Last shaft before the tool axis of a small robot wrist: it takes the drive from a bevel wheel and passes it to the output gear.

Measure from the point where the bevel axes cross. The bevel wheel has an 8 mm bore, reaches from 6 to 21 mm, and has a cross hole for a 2.5 mm spring pin at 16.5 mm. The middle of its teeth lies at 6.2 mm, on a radius of 12.3 mm. A sleeve on it runs on to 29 mm. Two ball bearings 10 × 19 × 5 sit at 29 to 34 and 48 to 53 mm. The output gear has 79 teeth of module 1, from 57 to 71 mm, with its axis 48 mm away. It is split: springs turn its two halves against each other, so that they bear on both flanks of the pinion's teeth and take up the play. A lid closes the room at 73.3 mm.

The output gear takes up to 18 N m, and the shaft turns at up to 400 rpm in grease. Play here shows at the welding wire. The bearings are fitted from the bevel end. We build 300 a year.

A centre distance of 48 mm with 79 teeth of module 1 leaves 2 × 48 − 79 = 17 teeth. Their root is too small for a separate pinion on a 10 mm shaft, so pinion and shaft are one piece. It is turned from 16MnCr5 and hobbed; the teeth are case-hardened and the seats ground.

The shaft steps up from the bevel end: 8 mm for the wheel, 10 mm for the bearings, and a 12 mm shoulder that the outer bearing stands against. The teeth run from 56 to 71.5 mm, a little past the output gear on both sides, and stay 1.8 mm off the lid.

At 18 N m the shaft carries 18 × 17 / 79 = 3.9 N m. The weakest place is the 2.5 mm cross hole in the 8 mm end: 3,900 / 74 = 53 MPa in shear. The bevel teeth also bend this end: they push with 3,900 / 12.3 = 317 N, 10.3 mm from the pin, which gives up to 317 × 10.3 / 23.6 = 138 MPa at the hole. Together that is √(138² + 3 × 53²) = 166 MPa, and the core of 16MnCr5 yields at about 600 MPa. But the bending reverses with every turn, and the edge of the hole about doubles the stress: 2 × 166 = 332 MPa, where the core lasts up to about 400 MPa. A spring pin there has no play, which a key would have.

CAD program (build123d, mm):

```python
"""J6 pinion shaft."""

import math
from typing import NamedTuple
from build123d import *

PITCH = {3: 0.5, 4: 0.7, 5: 0.8, 6: 1, 8: 1.25, 10: 1.5, 12: 1.75, 16: 2, 20: 1.5, 25: 1.5}  # ISO 261; M20 and M25 are gland threads
PRESS = 0.005
LEAD = 0.5  # lead-in of bores and pilots
MIDDLE = [(0, 0)]
WAYS = {"+X": ((0, 1, 0), (1, 0, 0)), "-X": ((0, -1, 0), (-1, 0, 0)), "+Y": ((-1, 0, 0), (0, 1, 0)),
        "-Y": ((1, 0, 0), (0, -1, 0)), "+Z": ((1, 0, 0), (0, 0, 1)), "-Z": ((1, 0, 0), (0, 0, -1))}


def facing(way, x=0, y=0, z=0):
    """The plane through a point that looks along an axis."""
    return Plane((x, y, z), *WAYS[way])


def top(z):
    return facing("+Z", z=z)


def on(plane, x=0, y=0, z=0, turn=0, over=False):
    """A plane set off from another, turned about its normal, or turned over."""
    return Plane(plane.location * Pos(x, y, z) * Rot(0, 0, turn) * Rot(0, 180 * over, 0))


def polar(r, angle):
    return r * math.cos(math.radians(angle)), r * math.sin(math.radians(angle))


def steps(*rows):
    """One side of a turned profile from (diameter, from, to) rows."""
    return [(d / 2, z) for d, *ends in rows for z in ends]


def broken(profile, edge=LEAD):
    """A turned profile, given anticlockwise, with its square outside corners chamfered."""
    out = []
    for a, b, c in zip(profile[-1:] + profile, profile, profile[1:] + profile[:1]):
        u, v = Vector(b) - Vector(a), Vector(c) - Vector(b)
        if b[0] > 0 and u.normalized().cross(v.normalized()).Z > 0.99 and min(u.length, v.length) > 2.2 * edge:
            out += [(p.X, p.Y) for p in (Vector(b) - u.normalized() * edge, Vector(b) + v.normalized() * edge)]
        else:
            out.append(b)
    return out


class Holes(NamedTuple):
    """Like holes that go into a face. With a thread depth, d is the thread's size; lead is the mouth's chamfer."""
    face: Plane
    spots: list
    d: float
    depth: float
    thread: float = 0
    lead: float = 0
    through: bool = False


def drilled(face, spots, d, depth):
    return Holes(face, spots, d, depth, through=True)


BACKLASH = 0.05  # off the teeth of each spur gear
J6_MODULE = 1
J6_PINION = 17
BEARING_6800 = (10, 19, 5)
SPLIT_FROM = 57
J6_TEETH_TO = 71
J6_PINION_FROM, J6_PINION_TO = SPLIT_FROM - 1, J6_TEETH_TO + 0.5
J6_PINION_SHAFT = broken([(0, 7), *steps((8, 7, 21), (BEARING_6800[0] + 2 * PRESS, 21, 53), (12, 53, J6_PINION_FROM), (J6_MODULE * (J6_PINION + 2), J6_PINION_FROM, J6_PINION_TO)),
                          (0, J6_PINION_TO)], 0.3)
WHEEL_PIN = (2.5, 16, 16.5)
J6_PINION_PIN_HOLE = drilled(facing("+X", 4, 0, WHEEL_PIN[2]), MIDDLE, WHEEL_PIN[0], 8)
CUT = Mode.SUBTRACT


def outline(plane, points, radius=0):
    with BuildSketch(plane) as sketch:
        with BuildLine():
            Polyline(*points, close=True)
        make_face()
        if radius:
            fillet(sketch.vertices(), radius)
    return sketch.sketch


def turned(profile, plane=Plane.XY, mode=Mode.ADD):
    """A profile of (radius, height) points, revolved about the plane's normal."""
    revolve(outline(Plane(plane.origin, plane.x_dir, -plane.y_dir), profile), Axis(plane.origin, plane.z_dir), mode=mode)


def holes(*sets):
    """Bores and drills. Blind threads end in the tap drill's hole and its 140 degree point."""
    for h in sets:
        r, core = h.d / 2, (h.d - PITCH[h.d]) / 2 if h.thread else 0
        mouth = [(r + h.lead, 0), (r, -h.lead)] if h.lead else [(r, 0)]
        floor = [(r, -h.depth), (0, -h.depth)]
        if h.thread and h.thread < h.depth:
            floor = [(r, -h.thread), (core, -h.thread), (core, -h.depth), (0, -h.depth - core * math.tan(math.radians(20)))]
        with BuildPart() as tool:
            turned([(0, 0), *mouth, *floor])
        with Locations(*[on(h.face, x, y) for x, y in h.spots]):
            add(tool.part, mode=CUT)


def half_gap(teeth, module, r):
    """Half the angle between two 20 degree involute teeth, at a radius."""
    base = teeth * module / 2 * math.cos(math.radians(20))
    involute = lambda a: math.tan(a) - a
    return (math.pi / 2 + BACKLASH / module) / teeth - involute(math.radians(20)) + involute(math.acos(min(base / r, 1)))


def spur_teeth(module, teeth, start, end, turn=0):
    """Cuts the gaps of a spur gear; a tooth stands on +x, or is turned so far from it."""
    root, base, tip = module * (teeth / 2 - 1.25), module * teeth / 2 * math.cos(math.radians(20)), module * (teeth / 2 + 1.15)
    low, pitch = max(root, base), 360 / teeth
    radii = [low + (tip - low) * (k / 4) ** 1.5 for k in range(5)]
    spot = lambda k, side, r: (*polar(r, turn + (k + 0.5) * pitch + side * math.degrees(half_gap(teeth, module, r))), start)
    edges = []
    for k in range(teeth):
        floor = dict.fromkeys([spot(k, -1, low), spot(k, -1, root), spot(k, 1, root), spot(k, 1, low)])
        edges += [Edge.make_spline([spot(k, side, r) for r in radii]) for side in (-1, 1)]
        edges += [*Wire.make_polygon(list(floor), close=False).edges(), Edge.make_line(spot(k, 1, tip), spot(k + 1, -1, tip))]
    extrude(Face(Wire.make_circle(tip + 1, top(start)), [Wire(edges)]), end - start, dir=(0, 0, 1), clean=False, mode=CUT)


with BuildPart() as shaft:
    turned(J6_PINION_SHAFT)
    holes(J6_PINION_PIN_HOLE)
    spur_teeth(J6_MODULE, J6_PINION, J6_PINION_FROM, J6_PINION_TO)

result = shaft.part
```
